Every cut with these pruning shears ends with the handles running into a stop, and we don't want the hand to feel a knock. Design the buffer that takes it.

It sits on a flat seat of the upper handle, an aluminium casting, over a drilled hole 3.5 mm wide and 3.6 mm deep. An aluminium peg on the other handle, 6 mm high and 7.2 mm across its rounded top, meets it head-on. At that moment the two seats must be 12.5 mm apart.

The return spring stands round both: 12 mm outside, 0.8 mm wire. With the shears open the two seats stand at 50° to each other, and the spring leans about 25° from the buffer's axis, toward the pivot. On that side the seat is hollowed outside a 7.8 mm round, to let the end turn lean too. Its end turn should stay put on the buffer, and the other turns must run free. A hard squeeze with empty jaws brings 890 N. Sap, rain and frost; 200,000 a year; fitted by hand, without glue.

The seats' spacing less the peg leaves a height of 6.5 mm. I mould the stud in polyurethane, 55 Shore D, which gives under a knock and still carries load. The peg's flat is about 5 mm across, so 890 N means some 45 MPa; how far the stud sinks and recovers has to be tested.

The stem is 3.8 mm wide for the 3.5 mm hole and holds by its own squeeze. Its tip tapers to 3 mm so that a thumb can start it. But polyurethane keeps its volume: squeezed to 3.5 mm, a 3.3 mm stem grows to about 3.7 mm and meets the bottom of the 3.6 mm hole before the collar is down. So the stem is 2.9 mm long; squeezed, that comes to about 3.3 mm.

The spring is 10.4 mm inside. A collar of 10.8 mm, 1.5 mm high, grips the end turn. Above it the stud tapers to about 8 mm, clear of the moving turns when the handles are shut. When they are open, a spring that runs straight at its 25° lean overlaps a 7.8 mm top with a rounded edge by at least 0.5 mm, on the side away from the pivot. So the stud tapers on from 8 mm, 3 mm above the seat, to 5 mm at the top, as wide as the peg's flat. Its top edge stands 2.5 × cos 25° + 6.5 × sin 25° = 5.0 mm from the axis of a centred spring, whose inner radius is 5.2 mm. The slim top sinks deeper under the peg than a wide one, which the test has to cover. The mould parts at the collar, the widest place, so both halves draw freely.

CAD program (FreeCAD, mm):

```python
"""Stop stud."""

import FreeCAD as App
import Part
from FreeCAD import Vector

SPRING_D = 12
SPRING_WIRE = 0.8
STUD_D, STUD_TOP_D, STUD_H = 8, 5, 6.5  # slim at the top, clear of the leaning spring
COLLAR_D, COLLAR_H = SPRING_D - 2 * SPRING_WIRE + 0.4, 1.5  # grips the spring's end turn
STEM_D, STEM_L, STEM_FIT = 3.5, 2.9, 0.3  # pushed into a drilled hole 3.6 deep; the squeeze lengthens it


def turned(profile):
    """A round piece from its half section, as (radius, z)."""
    points = [Vector(r, 0, z) for r, z in profile]
    face = Part.Face(Part.makePolygon(points + points[:1]))
    return face.revolve(Vector(0, 0, 0), Vector(0, 0, 1), 360)


stem = (STEM_D + STEM_FIT) / 2
stud = turned([(0, -STEM_L), (stem - 0.4, -STEM_L), (stem, 1 - STEM_L), (stem, 0), (COLLAR_D / 2, 0), (COLLAR_D / 2, COLLAR_H),
               (STUD_D / 2, 2 * COLLAR_H), (STUD_TOP_D / 2, STUD_H), (0, STUD_H)])

result = stud
Part.show(result)
```
